The cabinet frame of a delivery robot has four uprights of 20 mm square aluminium tube. Two lower and two upper rails tie them together across the front and the back, welded all round between inner faces that are 258 mm apart. The lower pair also carries the cargo liner, which rests along nearly the whole rail; at worst, one rail takes 240 N. The rails must lie flush with the uprights, since sheet parts pass both faces. At 300 robots a year, 1,200 rails are needed.

To lie flush and weld evenly, the rail takes the uprights' own 20 mm square section, with a 2 mm wall. In 6063 it welds to them without trouble.

As a beam it has plenty in hand. With 240 N spread over 258 mm the moment is 7.7 N m, and a section modulus of 787 mm³ turns that into 10 MPa. Even metal softened by welding bears several times as much. A thinner wall would do for strength, but is easier to burn through at the joint.

The piece is sawn square to 258 mm. Because both ends are closed by the weld, one 3.3 mm hole in the middle of one wall lets the heated air out; otherwise it would blow through the last of the weld pool.

CAD program (FreeCAD, mm):

```python
"""Cross rail."""

import FreeCAD as App
import Part
from FreeCAD import Vector

TUBE = 20
TUBE_WALL = 2
FRAME_X = 139
RIVET_HOLE = 3.3
BACK = Vector(0, 1, 0)


def tube(low, top, holes):
    """Square tube along z. Holes go through one wall each: (where on the axis, the face that the drill enters, diameter)."""
    bore = TUBE - 2 * TUBE_WALL
    length = Part.makeBox(TUBE, TUBE, top - low, Vector(-TUBE / 2, -TUBE / 2, low))
    length = length.cut(Part.makeBox(bore, bore, top - low, Vector(-bore / 2, -bore / 2, low)))
    for at, face, size in holes:
        length = length.cut(Part.makeCylinder(size / 2, TUBE / 2, at + face * (TUBE / 2), face * -1))
    return length


CROSS_RAIL = (TUBE / 2 - FRAME_X, FRAME_X - TUBE / 2, [(Vector(0, 0, 0), BACK, RIVET_HOLE)])  # the hole vents it for welding

result = tube(*CROSS_RAIL)
Part.show(result)
```
